Four of these join the hood of a row-cleaning robot to its frame, one near each corner, so 1,200 a year. I'd like a single part for all four corners.

Take the corner where the frame plate's face (x = 0) meets the inside of the hood's wall (y = 0); the part lies at negative x and y. The plate has two M4 threads at y = -18.5, 11 apart in height. The hood's wall has two 4.5 holes at x = -21, at the same heights. Its screws go in from outside with the hood already on, so nobody can reach behind them.

The hood weighs about 5 kg with its panel and comes off at service. Stay within 32 mm of the corner both ways, and 35 high. It lives outdoors under the hood.

A quarter of a 5 kg hood is about 12 N, so stiffness and easy fitting matter more than strength. A plain angle of 2 mm 5052, laser-cut with one bend, does the job.

The legs are 28 along the plate and 29 along the wall, which leaves metal round every hole. The plate leg has two 4.5 clearance holes for M4 screws into the plate's threads. The wall leg can't rely on a loose nut, since no hand gets behind it, and 2 mm is thin for an M4 thread that is used at every service. It has two 5.4 holes for pressed-in clinch nuts.

All four holes lie 5.5 above or below the middle of the 28 mm height. The part is therefore the same either way up, and turning it over makes the opposite hand: one program and one bin serve all four corners.

The part in CadQuery (millimetres):

```python
"""Hood bracket. Angle between inner plate (x = 0) and hood wall (y = 0)."""

import cadquery as cq

WIDTH = 360
SKIN = 1.5
HOOD_SCREW_X = 511
HOOD_SCREW_PITCH = 11
CLEAR = {3: 3.4, 4: 4.5, 5: 5.5, 6: 6.6, 8: 9}
CLINCH_HOLE = 5.4
INNER_X = 532
BRACKET_T, BRACKET_H, BRACKET_LEG, BRACKET_FOOT, BRACKET_SCREW_Y = 2, 28, 29, 28, 160


def folded_angle(leg, foot, thickness, radius, height):
    """Angle of bent sheet with its outer corner on the origin."""
    return (
        cq.Workplane("XY")
        .polyline([
            (0, 0),
            (0, -foot),
            (-thickness, -foot),
            (-thickness, -thickness),
            (-leg, -thickness),
            (-leg, 0),
        ])
        .close()
        .extrude(height / 2, both=True)
        .edges(cq.selectors.NearestToPointSelector((0, 0, 0)))
        .fillet(radius + thickness)
        .edges(cq.selectors.NearestToPointSelector((-thickness, -thickness, 0)))
        .fillet(radius)
    )


bracket = (
    folded_angle(BRACKET_LEG, BRACKET_FOOT, BRACKET_T, BRACKET_T, BRACKET_H)
    .copyWorkplane(cq.Workplane("XZ"))
    .center(HOOD_SCREW_X - INNER_X, 0)
    .rarray(1, HOOD_SCREW_PITCH, 1, 2)
    .circle(CLINCH_HOLE / 2)
    .cutBlind(2 * BRACKET_T)
    .copyWorkplane(cq.Workplane("YZ"))
    .center(BRACKET_SCREW_Y - WIDTH / 2 + SKIN, 0)
    .rarray(1, HOOD_SCREW_PITCH, 1, 2)
    .circle(CLEAR[4] / 2)
    .cutBlind(-2 * BRACKET_T)
)

result = bracket
```
